- Carrier under a drone's nose: ties together the two cheeks that hold the camera, and hangs from four rubber dampers.
- Datum: x from the middle, y toward the tail, z from the floor.
- Dampers at (±5.8, -53.5) and (±5.8, -62): necks 2.8 across and 1.0 long, 3.8 heads pulled through from above.
- Cheeks: inner faces at x ±12.8, ears 1.5 thick. Each has two round seats, 2.6 across and 0.6 deep, at y -52 and -60, z 30.2, with a 1.4 x 4 thread-forming screw through each.
- Crash post: 3.2 across, at (0, -54.5), with a 5.6 head whose top is at z 28.2. In normal flight it must touch nothing, with 0.4 of play.
- Room: the camera barrel swings up to z 28; the nose's underside is at z 32.5.
- Nose screws: two, with 2.6 heads, at (±12, -56). They are driven up into the nose from below when the bridge already hangs there, but before the cheeks are on, so they and the driver must get past it.
- Load: about 20 g, and crash shocks.
- 100,000 a year.

There are 4.5 mm between barrel and nose, so the bridge is a flat plate with height only where the screws need it. The plate is 1.0 thick, as the damper necks ask, with its underside at z 28.6. Its four 2.8 eyes have a lead-in on top, where the heads enter.

At the sides stand four blocks, 4 long and 3.2 high, that end 0.7 below the nose. Each carries a 2.5 spigot, 0.5 long, that sets the cheek's place, so the screw only clamps. The pilot runs through spigot and block, and the screw grips 3.0. Between the blocks the plate is cut back to x ±9.6, which leaves a way 4 wide for the nose screws and their driver.

The crash post passes through a 4.1 hole, which leaves it a little over 0.4 all round. Its 5.6 head still overlaps the edge by 0.75, so the camera cannot drop off if a damper tears.

The thin plate has to keep the cheeks in line, hence PA6-GF30. It is injection moulded, with a slide on each side for the spigots and pilots.

CAD program (CadQuery, mm):

```python
"""Gimbal bridge. Joins the cheeks above the barrel and hangs on the dampers."""

import cadquery as cq

WALL = 1.0
PILOT_D = 1.1
BOSS_D = 3.2
SIDES = (1, -1)
SPIGOT_D = 2.5
SPIGOT_H = 0.5
CHEEK_X = 12.8
BRIDGE_Z = 28.6
BRIDGE_BLOCK_H = 3.2
EAR_SCREW_YS = (-52.0, -60.0)
CATCH_AT = (0, -54.5)
CATCH_PLAY = 0.4
DAMPERS = [(s * 5.8, y) for y in (-53.5, -62.0) for s in SIDES]
DAMPER_NECK_D = 2.8
EYE_CHAMFER = 0.3

EAR_HALF = 2.0
EAR_YS = (EAR_SCREW_YS[1] - EAR_HALF, EAR_SCREW_YS[0] + EAR_HALF)

front, rear = EAR_YS
block_x, gap = CHEEK_X - BRIDGE_BLOCK_H, (front + 2 * EAR_HALF, rear - 2 * EAR_HALF)
screws = [(y, BRIDGE_Z + BRIDGE_BLOCK_H / 2) for y in EAR_SCREW_YS]
tongue_x, tongue_y = 8.8, DAMPERS[2][1] - 3

# Plate: the right half of the outline, mirrored to the left
bridge = (
    cq.Workplane("XY", origin=(0, 0, BRIDGE_Z))
    .moveTo(0, tongue_y)
    .lineTo(tongue_x - 2, tongue_y)
    .tangentArcPoint((tongue_x, tongue_y + 2), relative=False)
    .lineTo(tongue_x, front - 0.5)
    .tangentArcPoint((tongue_x + 0.5, front), relative=False)
    .lineTo(CHEEK_X, front)
    .lineTo(CHEEK_X, gap[0])
    .lineTo(block_x, gap[0])
    .lineTo(block_x, gap[1])
    .lineTo(CHEEK_X, gap[1])
    .lineTo(CHEEK_X, rear)
    .lineTo(0, rear)
    .mirrorY()
    .extrude(WALL)
)

# Holes for the dampers' necks, with a lead-in on the side from which the heads are pulled through
bridge = (
    bridge.faces(">Z")
    .workplane(origin=(0, 0, 0))
    .pushPoints(DAMPERS)
    .cskHole(DAMPER_NECK_D, DAMPER_NECK_D + 2 * EYE_CHAMFER, 90)
)

# Hole for the catch
bridge = (
    bridge.faces(">Z")
    .workplane(origin=(0, 0, 0))
    .pushPoints([CATCH_AT])
    .hole(BOSS_D + 2 * CATCH_PLAY + 0.1)
)

# Ears
ears = (
    cq.Workplane("XY", origin=(0, 0, BRIDGE_Z + WALL))
    .pushPoints([(side * (block_x + CHEEK_X) / 2, y) for side in SIDES for y in EAR_SCREW_YS])
    .rect(CHEEK_X - block_x, 2 * EAR_HALF)
    .extrude(BRIDGE_BLOCK_H - WALL)
)

# Spigots on the ears' outer faces, and the screws' pilot holes through both
spigots = (
    cq.Workplane("YZ", origin=(CHEEK_X, 0, 0))
    .pushPoints(screws)
    .circle(SPIGOT_D / 2)
    .extrude(SPIGOT_H)
)
pilots = (
    cq.Workplane("YZ")
    .pushPoints(screws)
    .circle(PILOT_D / 2)
    .extrude(CHEEK_X + SPIGOT_H, both=True)
)

result = bridge.union(ears).union(spigots).union(spigots.mirror("YZ")).cut(pilots)
```
